Please design the pinion that drives a servo's output wheel. It sees the highest tooth load in the gearbox.

Heights are from its lower end.

- Output wheel: steel, 39 teeth, module 0.6, 20°, shift -0.4, axis 15 mm away, toothed from 0.3 to 6.3 mm.
- It turns on a fixed, hardened 2.5 mm pin.
- A steel wheel, 2.5 mm thick and 20.6 mm across, is fixed to it and drives it. The wheel lies from 6.7 to 9.2 mm, above the output wheel. Its hole can be broached to any shape you need.
- A brass thrust face stands at 9.65 mm. The pinion has to touch it before the wheel does.
- Another gear ends just under the lower end.

Stall torque is 0.87 N·m, in either direction; the output wheel then takes 251 N at its teeth. Greased, 20,000 a year. We cannot grind gears.

The mating wheel and the centres fix 11 teeth: 2 × 15 / 0.6 - 39. A +0.4 shift removes the undercut and leaves 1.5 mm of steel between tooth root and bore.

On a 6 mm face, 251 N is 70 MPa before the tooth-form factor, and about 250 MPa at the root. With so few teeth the flanks suffer more, so the steel is 16MnCr5, carburised for a hard surface over a tough core. It is turned, reamed and hobbed, and not ground.

The teeth are hobbed over the whole 9.5 mm. At the upper end, 2.8 mm of them are turned down from 8.3 to 7.0 mm. These stubs key the driving wheel, and the step behind them is its seat. No separate key or spline is cut. The wheel is 2.5 mm thick, so the stubs stand 0.3 mm proud and take the thrust.

The bore is 2.54 mm, which gives 0.04 mm of play on the pin.

The part in build123d (millimetres):

```python
"""Third pinion, drawn upside down: z = 0 is its upper end, with the stubs, and z = 9.5 its lower end."""

import math
from build123d import *

PINION_3 = (0.6, 11, 0.4)
PRESSURE_ANGLE, BACKLASH = 20, 0.03  # the backlash comes off each tooth
PINION_3_H = 9.5
STUB_3_D = 7
STUB_3_H = 2.8
PIN_D = 2.5
GEAR_BORE = PIN_D + 0.04
UP = (Align.CENTER, Align.CENTER, Align.MIN)


def polar(radius, angle):
    return radius * math.cos(angle), radius * math.sin(angle)


def tip_d(gear):
    module, teeth, shift = gear
    return module * (teeth + 2 + 2 * shift)


def gear_outline(gear, outside=None, thinner=0):
    """Involute teeth, the first on +x. outside: the diameter that stub teeth are turned down to."""
    module, teeth, shift = gear
    alpha, pitch = math.radians(PRESSURE_ANGLE), module * teeth / 2
    base, root, tip = pitch * math.cos(alpha), pitch + module * (shift - 1.25), (outside or tip_d(gear)) / 2
    thickness = module * (math.pi / 2 + 2 * shift * math.tan(alpha)) - BACKLASH - thinner

    def half(radius):
        angle = math.acos(min(base / radius, 1))
        return thickness / (2 * pitch) + math.tan(alpha) - alpha - math.tan(angle) + angle

    start = max(base, root)
    radii, step, edges = (start, start + 0.4 * (tip - start), tip), 2 * math.pi / teeth, []
    for k in range(teeth):
        rise, fall = ([polar(r, k * step + side * half(r)) for r in radii] for side in (-1, 1))
        foot, next_foot = polar(root, k * step + half(start)), polar(root, (k + 1) * step - half(start))
        edges += [Edge.make_three_point_arc(*rise), Edge.make_three_point_arc(*fall)]
        edges += [Edge.make_three_point_arc(rise[2], polar(tip, k * step), fall[2])]
        edges += [Edge.make_three_point_arc(foot, polar(root, (k + 0.5) * step), next_foot)]
        if base > root:
            edges += [Edge.make_line(fall[0], foot), Edge.make_line(next_foot, polar(base, (k + 1) * step - half(base)))]
    face = Face(Wire(edges))
    return Sketch([face if face.normal_at().Z > 0 else -face])


def section(points, x=0):
    """A half section of (radius, height) points, for a revolve about z."""
    with BuildSketch(Plane.XZ.shift_origin((x, 0, 0))) as half:
        Polygon(*points, align=None)
    return half.sketch


gear = PINION_3
height = PINION_3_H
stub_d = STUB_3_D
stub_h = STUB_3_H

tip = tip_d(gear) / 2 + 1
with BuildPart() as pinion:
    extrude(gear_outline(gear), height)
    revolve(section([(stub_d / 2 - 0.2, 0), (tip, 0), (tip, stub_h), (stub_d / 2, stub_h), (stub_d / 2, 0.2)]), Axis.Z, mode=Mode.SUBTRACT)
    Cylinder(GEAR_BORE / 2, height, align=UP, mode=Mode.SUBTRACT)

result = pinion.part
```
